- Closes the far end of an outer-rotor motor and joins its magnet can to the shaft. It turns at up to 7,200 rpm and passes on 1.9 N m.
- Heights are from the motor's rear plane; nothing may stand out behind it.
- Shaft: 8.03 mm seat, starting at 1 mm. It has two flats, 0.5 mm deep, up to 6.5 mm, facing 45 and 135 degrees.
- Can: 46 mm bore, 50 mm outside, its end at 7 mm.
- Fourteen magnets, 7.5 mm wide and 2.5 mm thick, evenly spaced in the can; their ends rest at 13 mm.
- A spacer of 11 mm outside diameter rests on the cap at 10 mm.
- Fixed coil ends reach down to 9.2 mm, between radii 11 and 18 mm.
- Grit and spray; housing up to 80 °C.
- Yearly need: 5,000.

The cap carries torque but no magnetic flux, so it can be light: 6061-T6, turned so that spigot and shaft bore come from one chucking and run true, then milled and anodised.

The bore is nominally 0.03 mm tight on the shaft. Aluminium grows more than steel, so the grip slackens when hot, and two M4 threads lead to the shaft's flats as a second hold. A 1 mm lip stops the shaft.

The 46.05 mm spigot grips the can at its upper end; below it a 3 mm groove holds retaining compound. Fourteen notches, 7.7 mm wide, leave teeth that space the magnets and key them to the cap.

Four bays, milled down to a 2.5 mm floor, save mass and leave ribs 7 mm wide, two of which hold the screw holes. The bay between those two keeps a pad 1 mm higher, to balance the metal drilled away.

The model, in CadQuery:

```python
"""Rear cap. Rear face at z = 0."""

import math
import cadquery as cq

BODY_D = 50
EDGE = 0.2  # broken edges
LEAD_IN = 0.3  # mouths and ends that are pushed together
ROOT_R = 0.2  # turned inside corners
THREAD_D = 4
SHAFT_D = 8
CAN_BORE = 46
CAP_HEIGHT = 7
CAP_CHAMFER = 0.5
SPIGOT_D, SPIGOT_BORE = 46.05, 43  # 0.05 tight in the can
GLUE_GROOVE_D, GLUE_GROOVE_WIDTH = 45.8, 3  # holds retaining compound, and leaves the grip to the spigot's springy end
COMB_HEIGHT, COMB_PLAY = 2, 0.2  # teeth on the spigot space the magnets and key them to the cap
HUB_D, HUB_TOP = 15, 10
LIP_T, LIP_BORE = 1, 6.5  # the shaft stops on this lip
RIBS, RIB_WIDTH, CAP_FLOOR = 4, 7, 2.5
BAY_NOSE_R, BAY_CORNER_R = 7, 4.5  # bays between the ribs
BALANCE_PAD = 1  # on the floor of the bay between the set screws, it makes up for their holes
SET_SCREW_ANGLES = (45, 135)
SET_SCREW_Z = 3.7
ACCESS_D, ACCESS_DEPTH = 4.2, 12
POLES = 14
MAGNET_WIDTH = 7.5
CORE_Z = 13
COMB_TOP = CORE_Z + COMB_HEIGHT
GRIP_Z = CAP_HEIGHT + GLUE_GROOVE_WIDTH
BALANCE_ANGLE = sum(SET_SCREW_ANGLES) / 2


def sin(degrees):
    return math.sin(math.radians(degrees))


def cos(degrees):
    return math.cos(math.radians(degrees))


def polar(r, angle):
    return (r * cos(angle), r * sin(angle))


def cap_bay(height):
    """The hollow between two ribs, along x."""
    half = 180 / RIBS
    nose = RIB_WIDTH / 2 / sin(half)
    corner = half - math.degrees(math.asin(RIB_WIDTH / SPIGOT_BORE))
    return (
        cq.Workplane("XY", origin=(0, 0, CAP_FLOOR))
        .moveTo(nose, 0)
        .lineTo(*polar(SPIGOT_BORE / 2, -corner))
        .threePointArc((SPIGOT_BORE / 2, 0), polar(SPIGOT_BORE / 2, corner))
        .close()
        .extrude(height)
        .edges("|Z").edges("<Y or >Y").fillet(BAY_CORNER_R)
        .edges("|Z").edges("<X").fillet(BAY_NOSE_R)
    )


cap = (
    cq.Workplane("XZ")
    .moveTo(LIP_BORE / 2, 0)
    .lineTo(BODY_D / 2 - CAP_CHAMFER, 0)
    .lineTo(BODY_D / 2, CAP_CHAMFER)
    .lineTo(BODY_D / 2, CAP_HEIGHT - EDGE / 2)
    .lineTo(BODY_D / 2 - EDGE / 2, CAP_HEIGHT)
    .lineTo(GLUE_GROOVE_D / 2, CAP_HEIGHT)
    .lineTo(GLUE_GROOVE_D / 2, GRIP_Z)
    .lineTo(SPIGOT_D / 2, GRIP_Z)
    .lineTo(SPIGOT_D / 2, COMB_TOP - LEAD_IN)
    .lineTo(SPIGOT_D / 2 - LEAD_IN, COMB_TOP)
    .lineTo(SPIGOT_BORE / 2, COMB_TOP)
    .lineTo(SPIGOT_BORE / 2, CAP_HEIGHT)
    .lineTo(HUB_D / 2, CAP_HEIGHT)
    .lineTo(HUB_D / 2, HUB_TOP)
    .lineTo(SHAFT_D / 2 + LEAD_IN, HUB_TOP)
    .lineTo(SHAFT_D / 2, HUB_TOP - LEAD_IN)
    .lineTo(SHAFT_D / 2, LIP_T + ROOT_R)
    .threePointArc(
        (SHAFT_D / 2 - ROOT_R * (1 - cos(45)), LIP_T + ROOT_R * (1 - sin(45))),
        (SHAFT_D / 2 - ROOT_R, LIP_T),
    )
    .lineTo(LIP_BORE / 2, LIP_T)
    .close()
    .revolve(360, (0, 0, 0), (0, 1, 0))
)

bay = cap_bay(CAP_HEIGHT - CAP_FLOOR)
for i in range(RIBS):
    cap = cap.cut(bay.rotate((0, 0, 0), (0, 0, 1), i * 360 / RIBS))

# balance pad
cap = cap.union(cap_bay(BALANCE_PAD).rotate((0, 0, 0), (0, 0, 1), BALANCE_ANGLE))

# a notch for each magnet
notches = (
    cq.Workplane("XY", origin=(0, 0, CORE_Z))
    .polarArray(CAN_BORE / 2, 0, 360, POLES)
    .rect(MAGNET_WIDTH, MAGNET_WIDTH + COMB_PLAY)
    .extrude(COMB_HEIGHT)
)
cap = cap.cut(notches)

# set screws, with access from the rim
access_floor = BODY_D / 2 - ACCESS_DEPTH
for a in SET_SCREW_ANGLES:
    axis = cq.Plane(origin=(0, 0, SET_SCREW_Z), xDir=(0, 0, 1), normal=(cos(a), sin(a), 0))
    thread = cq.Workplane(axis).circle(THREAD_D / 2).extrude(access_floor)
    access = cq.Workplane(axis).workplane(offset=access_floor).circle(ACCESS_D / 2).extrude(BODY_D / 2)
    cap = cap.cut(thread).cut(access)

result = cap
```
